An oil-filled motor pod needs a front end that carries its pressure compensator and its nose. The datum is the front face of the pod's aluminium tube, 200 mm outside and 184 mm inside. The compensator's diaphragm has a flange 164 mm across, held by eight M4 screws on a 150 mm circle. It rolls in a 130 mm bore round a 120 mm piston, which moves 28 mm each way from the flange's seat and must be stopped at its inner end. The hollow nose has a 190 mm bore and four M5 screws at 45 degrees to the axes, 13 mm ahead of its rim. A fitter must reach through to wire the motor before the compensator goes in. A cable fitting starts 57 mm behind the datum. The oil stays within 0.3 bar of the surrounding sea. We need 50 a year.

Almost every feature is round and shares one axis, so the piece is turned from hollow 6061-T6 bar, which also welds to the tube.

A 10 mm flange, flush with the pod's 200 mm skin, butts on the tube, and an 18 mm plug behind it centres the joint with 0.2 mm of radial play. In front, a 189.2 mm spigot, 24 mm long, takes the nose and its screws.

The diaphragm's seat lies 2 mm behind the datum. From there the 130 mm bore runs 28 mm deep, exactly the piston's stroke, to a 5 mm lip. The lip's opening is 104 mm: small enough to stop the 120 mm piston, large enough for a hand. The part ends 35 mm behind the datum, clear of the cable fitting. The M4 holes are blind in 16 mm of metal, so no oil can creep out along the threads.

The part in FreeCAD (millimetres):

```python
"""Pod bulkhead."""

import math
import FreeCAD as App
import Part
from FreeCAD import Vector

POD_R, POD_WALL = 100, 8
BULKHEAD_T, BULKHEAD_PLUG, BULKHEAD_SPIGOT, BULKHEAD_SPIGOT_R, BULKHEAD_RECESS, BULKHEAD_FLOOR = 10, 18, 24, 94.6, 84, -2
BLADDER_R = 65
BLADDER_SCREWS = 75
PISTON_STROKE = 28
HAND_HOLE_R, LIP_T = 52, 5  # a lip in the bulkhead stops the piston at the empty end of its stroke
POD_NOSE_SCREW_Z = 13
PITCH = {3: 0.5, 4: 0.7, 5: 0.8, 6: 1, 8: 1.25, 10: 1.5, 12: 1.75, 16: 2, 20: 2.5, 22: 2.5}
DRILL_POINT = 0.3  # length of a 118 degree point, in diameters


def sin(degrees):
    return math.sin(math.radians(degrees))


def cos(degrees):
    return math.cos(math.radians(degrees))


def polar(r, angle):
    return r * cos(angle), r * sin(angle)


def ring_of(count, first=0):
    return [first + 360 * k / count for k in range(count)]


def section(*points):
    """A half section (radius, height) to revolve about z."""
    corners = [Vector(r, 0, z) for r, z in points]
    return Part.Face(Part.makePolygon([*corners, corners[0]]))


def revolved(*points):
    return section(*points).revolve(Vector(0, 0, 0), Vector(0, 0, 1), 360)


DOWN = (0, 0, -1)


def tapped(at, along, size, thread):
    """The solid to cut away for a tapped hole."""
    pitch = PITCH[size]
    d, depth = round(size - pitch + 0.01, 1), thread + 2 * pitch
    r, mouth = d / 2, size / 2
    hole = revolved((0, 1), (0, -depth - DRILL_POINT * d), (r, -depth),
                    (r, -thread), (mouth, -thread), (mouth, 1))
    hole.Placement = seat(at, along)
    return hole


def inward(r, angle, z):
    """Place and direction of a hole that is drilled toward the z axis."""
    return (*polar(r, angle), z), (*polar(-1, angle), 0)


def seat(at, along):
    """Where a screw stands in a hole: z points out of the work."""
    return App.Placement(Vector(*at), App.Rotation(Vector(0, 0, 1), Vector(*along) * -1))


BULKHEAD_FACE = BULKHEAD_T + BULKHEAD_SPIGOT
LIP_Z = BULKHEAD_FLOOR - PISTON_STROKE
BULKHEAD_END, COLLAR_R = LIP_Z - LIP_T, BLADDER_R + LIP_T
BULKHEAD_BACK = [(COLLAR_R - 1, BULKHEAD_END), (COLLAR_R, BULKHEAD_END + 1), (COLLAR_R, -BULKHEAD_PLUG),
                 (POD_R - POD_WALL - 1.2, -BULKHEAD_PLUG), (POD_R - POD_WALL - 0.2, 1 - BULKHEAD_PLUG), (POD_R - POD_WALL - 0.2, 0), (POD_R, 0)]
BULKHEAD_FRONT = [(BULKHEAD_SPIGOT_R - 1, BULKHEAD_FACE), (BULKHEAD_SPIGOT_R, BULKHEAD_FACE - 1), (BULKHEAD_SPIGOT_R, BULKHEAD_T), (POD_R, BULKHEAD_T)]
HAND_HOLE = [(HAND_HOLE_R + 1, BULKHEAD_END), (HAND_HOLE_R, BULKHEAD_END + 1), (HAND_HOLE_R, LIP_Z - 0.5)]
BULKHEAD_INSIDE = [(HAND_HOLE_R + 0.5, LIP_Z), (BLADDER_R, LIP_Z), (BLADDER_R, BULKHEAD_FLOOR), (BULKHEAD_RECESS, BULKHEAD_FLOOR), (BULKHEAD_RECESS, BULKHEAD_FACE)]
BLADDER_SPOTS = [polar(BLADDER_SCREWS, a) for a in ring_of(8)]
BLADDER_HOLES = [tapped((*at, BULKHEAD_FLOOR), DOWN, 4, 11) for at in BLADDER_SPOTS]
POD_NOSE_HOLES = [tapped(*inward(BULKHEAD_SPIGOT_R, a, BULKHEAD_T + POD_NOSE_SCREW_Z), 5, 13) for a in ring_of(4, 45)]

bulkhead = revolved(*BULKHEAD_BACK, *BULKHEAD_FRONT[::-1], *BULKHEAD_INSIDE[::-1], *HAND_HOLE[::-1])
for hole in BLADDER_HOLES + POD_NOSE_HOLES:
    bulkhead = bulkhead.cut(hole)

result = bulkhead
Part.show(result)
```
